One gearbox shaft drives two equal gears of a wire feeder through this part. Measure from the gearbox's face. The shaft is Ø25 with an 8 x 7 mm parallel key; its shoulder is at 4 mm and its end at 58. The gears have 52 teeth of module 2.5 and 20° pressure angle, lie between 33 and 63 mm, and have their axes 80 mm to either side of the shaft and 41.2 above it. The case wall in front of the gearbox has an Ø80 hole, and a housing stands at 70 mm. Torque is 110 N m rated and 275 peak in both directions, at up to 430 rpm, in grease. The part must not creep along the shaft. We build 40 feeders a year.

The axes are √(80² + 41.2²) = 90 mm apart, so the pinion has 2 x 90 / 2.5 - 52 = 20 teeth. Its root radius is 21.9 mm and the keyway reaches 15.8, which leaves at least 5.5 mm of steel at the keyway's corners under the teeth. The hub has 4.7 mm there.

The teeth are 30 mm wide, like those of the gears. At peak they carry 275 / 0.025 = 11 kN, or 5.5 kN in each mesh if the gears share it. That bends a tooth with about 5,500 / (30 x 2.5 x 0.32) = 230 MPa, which suits case-hardened 16MnCr5.

A Ø42 hub runs back to the shaft's shoulder and sets the position. An M6 grub screw in the hub presses on the key and stops creep. The blank is turned, broached and hobbed. After the teeth are case hardened, the bore is ground, so that it stays true to them.

CAD program (CadQuery, mm):

```python
"""Feed pinion. z = 0 is the housing's face, 70 mm from the gearbox's face, and z rises away from the gearbox."""

import math
import cadquery as cq

KEY = (8, 7, 4)  # DIN 6885: width, height, depth in the shaft
THINNING = 0.2  # comes off a tooth's thickness for backlash
LEAD = 0.5  # lead-in chamfer
FEED_MODULE = 2.5
FEED_PINION_Z = 20
ROLLER_W = 30
HUB_L = 7
CASE_T = 70
FEED_PINION_END, FEED_PINION_SCREW_Z = 3 + 1 - CASE_T, -50


def teeth(module, count, z0, z1):
    """Involute spur teeth of 20 degrees, with a tooth on +x."""
    pitch, pressure = module * count / 2, math.radians(20)
    base, root, tip = pitch * math.cos(pressure), pitch - 1.25 * module, pitch + module
    step = 2 * math.pi / count

    def involute(angle):
        return math.tan(angle) - angle

    def half(r):
        return (math.pi * module / 2 - THINNING) / (2 * pitch) + involute(pressure) - involute(math.acos(min(base / r, 1)))

    def at(r, angle):
        return (r * math.cos(angle), r * math.sin(angle))

    radii = [base + (tip - base) * (k / 5) ** 1.5 for k in range(6)]
    profile = cq.Workplane("XY", origin=(0, 0, z0)).moveTo(*at(root, -half(base)))
    for k in range(count):
        middle = k * step
        rising = [at(r, middle - half(r)) for r in radii]
        falling = [at(r, middle + half(r)) for r in reversed(radii)]
        profile = (
            profile.lineTo(*rising[0])
            .spline(rising[1:], includeCurrent=True)
            .threePointArc(at(tip, middle), falling[0])
            .spline(falling[1:], includeCurrent=True)
            .lineTo(*at(root, middle + half(base)))
            .threePointArc(at(root, middle + step / 2), at(root, middle + step - half(base)))
        )
    return profile.close().extrude(z1 - z0)


hub = cq.Workplane("XY", origin=(0, 0, FEED_PINION_END)).circle(21).extrude(-HUB_L - ROLLER_W - FEED_PINION_END)

pinion = (
    teeth(FEED_MODULE, FEED_PINION_Z, -HUB_L - ROLLER_W, -HUB_L)
    .union(hub)
    .faces("<Z")
    .workplane()
    .hole(25)
    .faces("<Z")
    .edges()
    .chamfer(LEAD)
)

width, height, depth = KEY
keyway = cq.Workplane("XY", origin=(0, 0, FEED_PINION_END)).box(
    25 / 2 + height - depth + 0.3, width, -HUB_L - FEED_PINION_END, centered=(False, True, False)
)

# A thread at its major diameter
screw = cq.Workplane("YZ", origin=(0, 0, FEED_PINION_SCREW_Z)).circle(6 / 2).extrude(25)

result = pinion.cut(keyway).cut(screw)
```
